We need a cover for the front of the arm's root housing. It guards the mounting seat and the wiring bay behind it against knocks and dirt until the arm is bolted to its drive; then it comes off.

Datum: the middle of the housing's lower edge. The face is 138 mm wide. Its sides stand upright to 48 mm, then it closes in flats that lie 53 to 55.5 mm from two centres, 15 mm either side of the middle and 36 mm up. Don't stand out more than 2 mm beyond it.

The housing has sixteen M3 threads, 7 mm deep. On each side, four are at 44 and 62 mm from the middle, 16 and 35 mm up. Four more lie 46 mm from that side's centre, at 4, 26.5, 49 and 71.5° outward from vertical.

There is no load beyond handling, and nothing limits the room in front. 20 a year.

The cover only has to be stiff enough to handle and quick to make, so it is a flat plate of 2 mm 6061 aluminium, cut by laser and polished. At 20 a year a pressed or moulded cover would never repay its tool.

The outline follows the housing: 138 mm wide, with 54 mm radii round the two given centres. That overhangs the lowest flats by 1 mm, inside the 2 mm allowed, and avoids copying every facet. The lower corners have a 1 mm radius.

All sixteen threads are used. Round each side they lie 16 to 19 mm apart, and the plate carries no load, so it needs no rib or folded rim. The holes are 3.4 mm, which gives M3 screws 0.4 mm of play. An M3 x 8 screw then has 6 mm in the thread and doesn't reach the bottom of the 7 mm hole.

CAD program (CadQuery, mm):

```python
"""Root cover. Guards the mounting seat and the wiring bay until the arm is bolted to its drive.
The origin is 30 below the middle of the housing's lower edge; y points up, and z = 0 lies on the housing."""

import math
import cadquery as cq

CLEAR = {2: 2.4, 3: 3.4, 4: 4.5, 5: 5.5, 6: 6.6}
ARCH_X, ARCH_Z, ARCH_R = 15, 66, 54
ROOT_FOOT = 30
COVER_T = 2
ARCH_SCREW_R, ARCH_SCREW_ANGLES = 46, (4, 26.5, 49, 71.5)
COVER_SCREWS = [(s * x, z) for s in (-1, 1) for x, z in [(x, z) for x in (44, 62) for z in (46, 65)]
                + [(ARCH_X + ARCH_SCREW_R * math.sin(math.radians(a)), ARCH_Z + ARCH_SCREW_R * math.cos(math.radians(a))) for a in ARCH_SCREW_ANGLES]]

cover = (
    cq.Workplane("XY", origin=(0, ROOT_FOOT, 0))
    .box(2 * (ARCH_X + ARCH_R), ARCH_Z + ARCH_R - ROOT_FOOT, COVER_T, centered=(True, False, False))
    .edges("|Z and <Y").fillet(1)
    .edges("|Z and >Y").fillet(ARCH_R)
    .faces(">Z").workplane(origin=(0, 0, 0))
    .pushPoints(COVER_SCREWS)
    .hole(CLEAR[3])
)

result = cover
```
